Needed: the rear cover of a wheelchair arm's lifting boom, 200 a year, against drips and knocks. Measure from the lift axis at the hub's front face: x along the boom, y up, z into the depth.

At z = 15 it meets the front cover, whose outline is 86 mm round the hub and tapers along the arm from 70 mm high to 28 mm at x = 284. That cover has a 0.9 mm lip reaching on to z = 17.5, at 41.65 mm radius round the hub and 2.15 mm inside the arm's surface. The spar's back is at z = 20, with 3.4 mm holes at (70, −6), (150, −4) and (225, −2); its 16.6 mm tip boss at x = 270 runs out to z = 32. A fixed drive housing, 80 mm across, fills the hub from z = 21. The fixed rear cover starts at z = 31.8, with an 83.2 mm lip that reaches forward to z = 29.6. At 43° down an oval column of 62 × 55 mm stands below the hub: the 62 mm lie level, in the arm's direction, and its middle is at z = 30 and 6.6 mm from the lift axis, on the side away from the arm. A trim strip, 0.85 mm thick on 0.05 mm of tape, lies flush over the top of both covers from x = 55 to 235; on each side its lower edge runs through (55, 33), (77, 9.5), (226, 7.5) and (235, 16), with rounded corners.

PA12 is sintered on end and painted: a thin, curved cover in this number needs no tool.

The wall is 1.9 mm on the arm and 1.7 round the hub. The trim strip's bed is 0.9 mm deep, with 0.3 mm of room round the strip, and leaves 1.0 mm of the arm's wall under it. The front cover's lip would not fit inside the hub's wall as it stands, so the wall is rebated by 0.6 mm just behind the seam, which leaves 1.1 mm. At its rear edge the hub is bored to 84.2 mm, 2 mm deep. It turns round the fixed cover's lip with 0.5 mm of room a side, and the lip closes the straight way in for drips.

This side takes the screws. Three 8.4 mm bosses stand on the spar's back, each with a 3.4 mm hole and a 6 mm counterbore that leaves a 2 mm seat, so the M3 heads are sunk. A 17.2 mm hole passes the tip boss with 0.3 mm all round. The underside of the root is hollowed to clear the column.

The model, in CadQuery:

```python
"""Far boom shell."""

import math
import cadquery as cq

CENTRE = [(0, 0)]
CLEAR = {2: 2.2, 2.5: 2.9, 3: 3.4, 4: 4.5}  # clearance holes
WALL = 1.7  # sintered covers
TRIM, TRIM_GAP, TAPE = 0.85, 0.3, 0.05  # trim inlays: thickness, gap round them, adhesive under them


def polar(radius, angle, z=0):
    a = math.radians(angle)
    return (radius * math.cos(a), radius * math.sin(a), z)


HUB_FACE = 30
BOOM = 270
LIFT_LOW = -40
OVERRUN = 3
LAP_REACH = 2.5
LAP_PLAY = 0.25
HUB_R = 43
HUB_EDGE = 5
BARREL_END = 31
BARREL_FRONT, BARREL_ROOM, SHELL_SEAM, RIM_GAP = 0.3, 2.5, 15, 0.05  # the boom's shells brace each other rim to rim, and give what their bosses stray
BOOM_ROWS = [(0, 2, 30.5, -29, 41.5, 2.4, 4, 5), (41, 2, 30.5, -25, 36, 2.4, 4, 5), (83, 2, 30.3, -21, 31, 2.5, 4, 5), (130, 2, 29.5, -16.7, 27, 2.7, 4, 5),
             (175, 2, 28.5, -13, 23, 3.1, 4, 5), (210, 2, 28, -11, 20.5, 3.5, 4, 5), (240, 2, 27.5, -10.6, 18.7, 3.9, 4, 5), (295, 2, 27, -10.6, 16.8, 4, 4, 5)]
NOSE, NOSE_LEAN, NOSE_EDGE, BOOM_WALL = 284, 10, 2, 1.9
STRIP = [(55, 45), (55, 33), (77, 9.5), (226, 7.5), (235, 16), (235, 45)]  # the strip from the side
TIP_SEAM = (257, 15, 0.5, 0.4)  # a fine seam runs round the boom behind its tip: where it crosses the axis, its lean, width and depth
BARREL_REBATE = 0.6
HOLLOW = (6.6, 31.6, 28.2)
SPAR_BACK = 20
TIP_BOSS_R = 8.3
BOOM_SPOTS = [(70, -6), (150, -4), (225, -2)]  # the shells' screws, from the far side


def posts(spots, d, low, high):
    """Round bars at spots of the XY plane, from low to high."""
    return cq.Workplane("XY", origin=(0, 0, low)).pushPoints(spots).circle(d / 2).extrude(high - low)


def skin_section(x, z0, z1, y0, y1, above, below, mid):
    """One closed outline of a skin; 2 is an ellipse, 4 nearly square."""
    fine = []
    for t in (2 * math.pi * k / 720 for k in range(721)):
        power, high = (2 / above, y1 - mid) if math.sin(t) >= 0 else (2 / below, y0 - mid)
        fine.append(cq.Vector(x, mid + high * abs(math.sin(t)) ** power, (z0 + z1) / 2 - (z1 - z0) / 2 * math.copysign(abs(math.cos(t)) ** power, math.cos(t))))
    run = [0]
    for a, b in zip(fine, fine[1:]):
        run.append(run[-1] + (b - a).Length)
    points = []
    for s in (run[-1] * (k + 0.3) / 28 for k in range(28)):
        i = sum(length <= s for length in run) - 1
        points.append(fine[i] + (fine[i + 1] - fine[i]) * ((s - run[i]) / (run[i + 1] - run[i])))
    return cq.Wire.assembleEdges([cq.Edge.makeSpline(points, periodic=True, parameters=list(range(29)))])


def skin(rows, inset=0, count=12):
    """A smooth solid through rows, resampled at even steps; inset gives the room inside a wall."""
    rates = [[(v - u) / (b[0] - a[0]) for u, v in zip(a, b)] for a, b in zip(rows, rows[1:])]
    slopes = [rates[0], *([2 * p * q / (p + q) if p * q > 0 else 0 for p, q in zip(a, b)] for a, b in zip(rates, rates[1:])), rates[-1]]
    sections = []
    for x in (rows[0][0] + (rows[-1][0] - rows[0][0]) * i / (count - 1) for i in range(count)):
        k = min(sum(r[0] <= x for r in rows), len(rows) - 1) - 1
        h = rows[k + 1][0] - rows[k][0]
        t = (x - rows[k][0]) / h
        r = [(1 + 2 * t) * (1 - t) ** 2 * a + t * (1 - t) ** 2 * h * p + t * t * (3 - 2 * t) * b + t * t * (t - 1) * h * q for a, b, p, q in zip(rows[k], rows[k + 1], slopes[k], slopes[k + 1])]
        sections.append(skin_section(x, r[1] + inset, r[2] - inset, r[3] + inset, r[4] - inset, *r[5:]))
    return cq.Solid.makeLoft(sections)


def boom_skin(inset=0):
    nose = cq.Plane(origin=(NOSE - inset, 0, 0), xDir=(0, 0, 1), normal=polar(1, 180 - NOSE_LEAN))
    beyond = cq.Workplane(nose).rect(200, 200).extrude(-50)
    body = cq.Workplane(obj=skin(BOOM_ROWS, inset)).cut(beyond)
    return body if inset else body.faces("%PLANE").faces(">X").edges().fillet(NOSE_EDGE)


def barrel(r, front, back, edge):
    return (
        cq.Workplane("XZ")
        .moveTo(0, front)
        .lineTo(edge - r, front)
        .tangentArcPoint((-edge, edge), relative=True)
        .lineTo(-r, back)
        .lineTo(0, back)
        .close()
        .revolve(360, (0, 0), (0, 1))
    )


def strip_zone(play):
    outline = cq.Wire.makePolygon([cq.Vector(x, y, 0) for x, y in STRIP], close=True)
    outline = outline.fillet2D(9, [v for v in outline.Vertices() if 0 <= v.Y <= 20])
    return cq.Workplane(obj=outline).toPending().offset2D(play).extrude(2 * BARREL_END)


def hollow(more=0):
    """The column's shoulder as the boom meets it at the low stop."""
    middle, long, wide = HOLLOW
    return (
        cq.Workplane("XZ")
        .center(-middle, HUB_FACE)
        .ellipse(long + more, wide + more)
        .extrude(2 * HUB_R)
        .rotate((0, 0, 0), (0, 0, 1), OVERRUN - LIFT_LOW)
    )


def tip_seam():
    x, lean, wide, deep = TIP_SEAM
    return (
        cq.Workplane("XY")
        .box(wide, 2 * HUB_R, 2 * HUB_R)
        .rotate((0, 0, 0), (0, 0, 1), -lean)
        .translate((x, 0, 0))
        .cut(boom_skin(deep))
    )


def boom_wall():
    """Both shells as one: the tapered arm runs into the barrel that turns with it."""
    return (
        boom_skin()
        .cut(hollow())
        .union(barrel(HUB_R, BARREL_FRONT, BARREL_END, HUB_EDGE))
        .cut(boom_skin(BOOM_WALL).cut(hollow(WALL)))
        .cut(barrel(HUB_R - WALL, BARREL_ROOM, BARREL_END, 1.5))
        .cut(strip_zone(TRIM_GAP).cut(boom_skin(TRIM + TAPE)))
        .cut(tip_seam())
    )


def boom_bosses(low, high):
    return posts(BOOM_SPOTS, 8.4, low, high).intersect(boom_skin(BOOM_WALL * 0.6))


near_side = cq.Workplane("XY", origin=(0, 0, SHELL_SEAM + RIM_GAP)).rect(800, 800).extrude(-2 * BARREL_END)

result = (
    boom_wall()
    .cut(near_side)
    .cut(posts(CENTRE, 2 * (HUB_R - WALL + BARREL_REBATE), SHELL_SEAM, SHELL_SEAM + LAP_REACH + LAP_PLAY))
    .union(boom_bosses(SPAR_BACK, BARREL_END))
    .cut(posts(BOOM_SPOTS, CLEAR[3], SPAR_BACK, BARREL_END))
    .cut(posts(BOOM_SPOTS, 6, SPAR_BACK + 2, BARREL_END))
    .cut(posts(CENTRE, 2 * HUB_R - 1.8, BARREL_END - 2, BARREL_END))  # for the fixed cover's lip
    .cut(posts([(BOOM, 0)], 2 * TIP_BOSS_R + 0.6, SHELL_SEAM, BARREL_END))
)
```
